Needed: 3,000 covers a year to close the encoder at the rear of a servo motor and carry its cable receptacle. Measure from the seat on the encoder's base.

1. The base has a spigot 73.2 mm across and 5.5 mm long, with an O-ring, and M3 threads at radius 46 mm, at 53°, 143°, 233° and 323°.
2. On the same seat stand four screw heads, 7 mm across and 5.2 mm high, at radius 46 mm, at 37°, 127°, 217° and 307°. The cover must come off without touching them.
3. Inside is a round board of 69 mm, cut flat 28 mm above the axis. Its socket reaches 15.4 mm, and six thin leads loop behind it.
4. The receptacle faces up. It has a 24 mm square flange on a 0.5 mm rubber gasket, M2.5 screws on an 18 mm square, and a back 12.5 mm across and 4 mm long, with pins 2.5 mm beyond.
5. Sealed to IP67.

A drafted cup suits pressure die-casting, so I use A380, with machining only at the seat, the bore, the holes and the receptacle's face. The cup is 30 mm long. With an end wall of 2.7 mm that leaves about 12 mm behind the board's socket for the loop of leads. The side wall is a little over 3 mm.

The receptacle needs a flat face on a round cup, so a 26 mm wide pad is blended into the top and milled at 42 mm above the axis. There the pins end above the board's flat edge. A 13 mm port passes the receptacle's back. The four M2.5 holes are blind, 5.6 mm deep, so that water can't follow the threads inside.

The flange is 8 mm thick. Four slots, 9.4 mm wide at the top and open outwards, clear the heads of the screws that hold the base, so the encoder stays put when the cover is removed. A chamfer at the bore's mouth takes in the O-ring.

CAD program (CadQuery, mm):

```python
"""Encoder cover. Z runs from the seat to the closed end, Y is up, and angles count from X toward Y."""

import math
import cadquery as cq

CAP_Z = 238
END_Z = 268
STOCK = 0.6
DRAFT = 1
CORE_DRAFT = 2
SEAL_LEAD_IN = (0.7, 1.2)  # radial and axial, wide enough to take in an O-ring
TAP_DRILL = {2.5: 2.05, 3: 2.5, 4: 3.3, 5: 4.2, 8: 6.8}
CLEAR = {2.5: 2.9, 3: 3.4, 4: 4.5, 5: 5.5, 8: 9}
DRILL_POINT = 140
SMALL_HOLES = 18
SMALL_PORT_D = 13
SMALL_HOLE_DEEP = 5.6
SMALL_TAP_DEEP = 4.8
ENC_SIDE, ENC_DIAGONAL, ENC_SCREW_R = 82, 102, 46
BASE_ANGLES, CAP_ANGLES = (37, 127, 217, 307), (53, 143, 233, 323)
CAP_GROOVE_DEEP = 1.65  # of the groove in the base's spigot: its 2 mm O-ring is squeezed by only 0.35 and greased, so that the cover comes off by hand
CAP_SPIGOT_D = 70 + 2 * CAP_GROOVE_DEEP
ENC_SPIGOT_L = 5.5
CAP_L, CAP_FLANGE_T, CAP_D, CAP_END_T, CAP_EDGE_R = END_Z - CAP_Z, 8, 78.6, 2.7, 3
ENC_PORT_Z, ENC_PORT_DEEP, ENC_PAD_Y, ENC_PAD_W = 17.5, 9, 42, 26
PAD_BLEND_R, CUP_BLEND_R = 3, 0.7


def half_section(points):
    """A solid of revolution about Z, from (radius, z) points."""
    return cq.Workplane("XZ").polyline(points).close().revolve(360, (0, 0, 0), (0, 1, 0))


def cup_outline(z):
    """A circle blended into the pad of the receptacle, which is drawn tall and then cut down."""
    r, w, top = CAP_D / 2 + 0.1, (ENC_PAD_W + 0.5) / 2, ENC_PAD_Y + 1 + 2 * CAP_EDGE_R
    blend_x = w + PAD_BLEND_R
    blend_y = math.sqrt((r + PAD_BLEND_R) ** 2 - blend_x**2)
    x, y = blend_x * r / (r + PAD_BLEND_R), blend_y * r / (r + PAD_BLEND_R)
    return (
        cq.Workplane("XY", origin=(0, 0, z))
        .moveTo(-w, top)
        .lineTo(-w, blend_y)
        .tangentArcPoint((-x, y), relative=False)
        .threePointArc((0, -r), (x, y))
        .tangentArcPoint((w, blend_y), relative=False)
        .lineTo(w, top)
        .close()
    )


def clipped_square(side, diagonal, radius, z):
    """A square with its corners cut off by a circle, and the eight new corners rounded."""
    s, r = side / 2, diagonal / 2
    c = math.sqrt((r - radius) ** 2 - (s - radius) ** 2)
    x, y = (s - radius) * r / (r - radius), c * r / (r - radius)
    m = r / math.sqrt(2)
    outline = cq.Workplane("XY", origin=(0, 0, z)).moveTo(s, -c)
    for i, j in ((1, 0), (0, 1), (-1, 0), (0, -1)):
        line_end, arc_start, arc_mid, arc_end, next_line = [
            (u * i - v * j, u * j + v * i) for u, v in ((s, c), (x, y), (m, m), (y, x), (c, s))
        ]
        outline = (
            outline.lineTo(*line_end)
            .tangentArcPoint(arc_start, relative=False)
            .threePointArc(arc_mid, arc_end)
            .tangentArcPoint(next_line, relative=False)
        )
    return outline.close()


def point_length(d):
    return d / 2 / math.tan(math.radians(DRILL_POINT / 2))


def tapped(size, hole_deep, tap_deep):
    """A blind tapped hole, down from z = 0."""
    r = TAP_DRILL[size] / 2
    return half_section([(0, 0), (size / 2, 0), (size / 2, -tap_deep), (r, -tap_deep), (r, -hole_deep), (0, -hole_deep - point_length(2 * r))])


def cap_casting():
    front, inside = -STOCK, CAP_SPIGOT_D / 2 - STOCK
    cup = (
        cup_outline(front)
        .extrude(CAP_L - front, taper=DRAFT)
        .faces(">Z")
        .edges("not >Y")
        .fillet(CAP_EDGE_R)
    )
    flange = (
        clipped_square(ENC_SIDE, ENC_DIAGONAL, 2, front)
        .extrude(CAP_FLANGE_T - front, taper=1.5)
        .faces(">Z")
        .edges()
        .fillet(0.6)
    )
    casting = cup.union(flange)
    casting = (
        casting.faces("|Z")
        .faces(">Z[1]")
        .edges()
        .filter(lambda e: math.hypot(e.positionAt(0.5).x, e.positionAt(0.5).y) < CAP_D / 2 + 0.5)
        .fillet(CUP_BLEND_R)
    )
    core = (
        half_section([(0, front), (inside, front), (inside - 0.7, CAP_L - CAP_END_T), (0, CAP_L - CAP_END_T)])
        .faces(">Z")
        .edges()
        .fillet(1.5)
    )
    # Round-ended slots from points of the screw circle, each running out along its heading.
    slots = (
        cq.Workplane("XY", origin=(0, 0, CAP_FLANGE_T))
        .polarArray(ENC_SCREW_R + 10, BASE_ANGLES[0], 360, len(BASE_ANGLES))
        .slot2D(20 + 9.4, 9.4)
        .extrude(-(CAP_FLANGE_T - front), taper=CORE_DRAFT)
    )
    return casting.cut(core).cut(slots)


cap_bore = half_section([
    (0, -2),
    (ENC_DIAGONAL / 2 + 2, -2),
    (ENC_DIAGONAL / 2 + 2, 0),
    (CAP_SPIGOT_D / 2 + SEAL_LEAD_IN[0], 0),
    (CAP_SPIGOT_D / 2, SEAL_LEAD_IN[1]),
    (CAP_SPIGOT_D / 2, ENC_SPIGOT_L + 0.5),
    (0, ENC_SPIGOT_L + 0.5),
])
screw_holes = (
    cq.Workplane("XY")
    .polarArray(ENC_SCREW_R, CAP_ANGLES[0], 360, len(CAP_ANGLES))
    .circle(CLEAR[3] / 2)
    .extrude(CAP_L)
)

pad = cq.Plane(origin=(0, ENC_PAD_Y, ENC_PORT_Z), xDir=(1, 0, 0), normal=(0, 1, 0))
pad_facing = cq.Workplane(pad).rect(ENC_PAD_W + 4, 2 * CAP_L).extrude(10)
port = cq.Workplane(pad).circle(SMALL_PORT_D / 2).extrude(-ENC_PORT_DEEP)
port_screw = tapped(2.5, SMALL_HOLE_DEEP, SMALL_TAP_DEEP).val()
port_screws = (
    cq.Workplane(pad)
    .rarray(SMALL_HOLES, SMALL_HOLES, 2, 2)
    .eachpoint(lambda loc: port_screw.moved(loc), True)
)

cap = cap_casting().cut(cap_bore).cut(screw_holes).cut(pad_facing).cut(port).cut(port_screws)

result = cap
```
